Background: in a small waterjet, an impeller 60 mm across turns at up to 15,000 rpm. This replaceable ring forms the bore round it, so that silt wears the ring and not the duct.

Requirements, measured aft from the floor of the duct's seat:

- The seat is bored 68.1 mm.
- A stator closes it 30.5 mm from the floor, and bears on the ring's end face.
- An O-ring of 63 mm bore and 2 mm cord lies between floor and ring, and must keep ring and stator pressed aft.
- The blades sweep from 7 to 19 mm; losses past their tips must be small, and a brief touch must not harm them.
- River and estuary water, with silt.
- To be changed at a depot, with hand tools.
- 150 a year, plus spares.

Acetal takes up little water, so the bore keeps its size, and a blade that touches cuts the plastic rather than itself. The ring is turned from tube. Bore and outside are cut in one chucking, because any runout between them eats into the tip gap.

The bore is 60.6 mm, a gap of 0.3 mm all round. The outside is 68 mm, which slides into the seat by hand and leaves a wall of 3.7 mm.

The ring is 30 mm long in 30.5 mm of room. Its fore end is stepped down to 63 mm for 1 mm, and the O-ring sits on that step. The cord then has 1.5 mm of room and is squeezed by a quarter, which takes up the end play. Chamfers of 0.5 mm on the larger diameter ease the ring in.

CAD program (CadQuery, mm):

```python
"""Wear ring. Z points aft from its fore end, which lies 0.5 mm aft of the seat's floor."""

import cadquery as cq

LEAD_IN = 0.5
IMPELLER_D = 60
TIP_GAP = 0.3
BORE_D = IMPELLER_D + 2 * TIP_GAP
LINER_D = 68
LINER_L = 30
CUSHION_D = 63
CUSHION_STEP = 1

cushion = cq.Workplane("XY").circle(CUSHION_D / 2).extrude(CUSHION_STEP)  # it carries the O-ring

ring = (
    cq.Workplane("XY", origin=(0, 0, CUSHION_STEP))
    .circle(LINER_D / 2)
    .extrude(LINER_L - CUSHION_STEP)
    .edges("%CIRCLE")
    .chamfer(LEAD_IN)
    .union(cushion)
    .faces(">Z")
    .workplane(origin=(0, 0, LINER_L))
    .hole(BORE_D)
)

result = ring
```
